Two over-centre latches pull the lid of an outdoor box shut. Each has a loop of 2 mm wire that catches on a keeper on the lid's side wall. Distances below are from the lid's rim, heights from the side wall.
- Wire: a straight piece 13.3 mm long, seated with its centre 7.1 from the rim and 4.5 high. It pulls toward the rim, with an estimated 100 N when shut and 230 N as the latch passes centre.
- The wire is laid on and lifted off by hand, and must not slip outward under load.
- Lid: plastic, with a band along the rim 5 mm wide that stands 3 mm out of the wall.
- Screws: two M4, 13 from the rim and 16 apart along it, with rounded heads 8 mm wide and 3.1 high.
- Rain, and up to 40 °C.
- Two per box, 60,000 a year.

A hook of 1 mm sheet is enough here if the lid helps it. The upright stands directly behind the band on the rim, so the wire's pull presses it against the plastic. Only the 1.5 mm above the band then bends: 230 x 1.5/(13 x 1²/6) = 159 MPa. Without that support the lever would be 4 mm and the stress 425 MPa, and soft 304 yields at a little over 200. So the upright must touch the band before the latch is first shut. The drawing leaves up to 0.1 mm between them, and the 4.3 mm holes let the keeper shift 0.15 mm on its screws: push it against the band while they are tightened.

The hook is 13 mm wide, to suit the wire's straight piece. Its inside bend has a 1 mm radius, the same as the wire's, so the wire beds into the corner. The lip reaches 0.2 mm past the wire's far side and stops it from slipping outward. Below the lip there is 4.5 mm of height, but the screw heads stand in the wire's way: they begin 0.7 mm beyond the lip's edge and reach 4.1 mm high. Between that edge and their rounded shoulders about 2.3 mm is free, so the 2 mm wire goes in aslant, with only 0.3 mm to spare.

The foot is 9 x 25 mm with two 4.3 mm holes. Stainless steel stands the rain without a coating, and 60,000 a year suits a progressive die.

CAD program (FreeCAD, mm):

```python
"""Keeper."""

import FreeCAD as App
import Part
from FreeCAD import Vector

SHEET = 1
FITTING_L = 25
SCREW_X, SCREW_PITCH, SCREW_HOLE = -13, 16, 4.3
BAIL_WIRE = 2
HOOK_X, HOOK_Z = 7.1, 4.5  # the hook's back bears on the lid's band


def bent(points, width, t=SHEET, radius=SHEET):
    """Strip, bent along the middle of this sharp-cornered outline."""
    outline = [Vector(x, -width / 2, z) for x, z in points]
    strip = Part.Face(Part.makePolygon(outline + outline[:1])).extrude(Vector(0, width, 0))
    for x, r in ((back + t / 2, radius + t), (back - t / 2, radius)):
        bends = [e for e in strip.Edges
                 if abs(e.CenterOfMass.x - x) < 1e-6 and abs(e.CenterOfMass.y) < 1e-6]
        strip = strip.makeFillet(r, bends)
    return strip


back, top = -HOOK_X + (BAIL_WIRE + SHEET) / 2, HOOK_Z + (BAIL_WIRE + SHEET) / 2

plate = Part.makeBox(9, FITTING_L, SHEET, Vector(SCREW_X - 4.5, -FITTING_L / 2, 0))
corners = [e for e in plate.Edges if abs(e.CenterOfMass.z - SHEET / 2) < 1e-6]
plate = plate.makeFillet(2, corners)

# hook
hook = bent([
    (SCREW_X, 0),
    (back + SHEET / 2, 0),
    (back + SHEET / 2, top + SHEET / 2),
    (-HOOK_X - 1.2, top + SHEET / 2),
    (-HOOK_X - 1.2, top - SHEET / 2),
    (back - SHEET / 2, top - SHEET / 2),
    (back - SHEET / 2, SHEET),
    (SCREW_X, SHEET),
], 2 * 6.5)
keeper = plate.fuse(hook).removeSplitter()

for s in (1, -1):
    keeper = keeper.cut(Part.makeCylinder(
        SCREW_HOLE / 2, 3 * SHEET, Vector(SCREW_X, s * SCREW_PITCH / 2, -SHEET)))

result = keeper
Part.show(result)
```
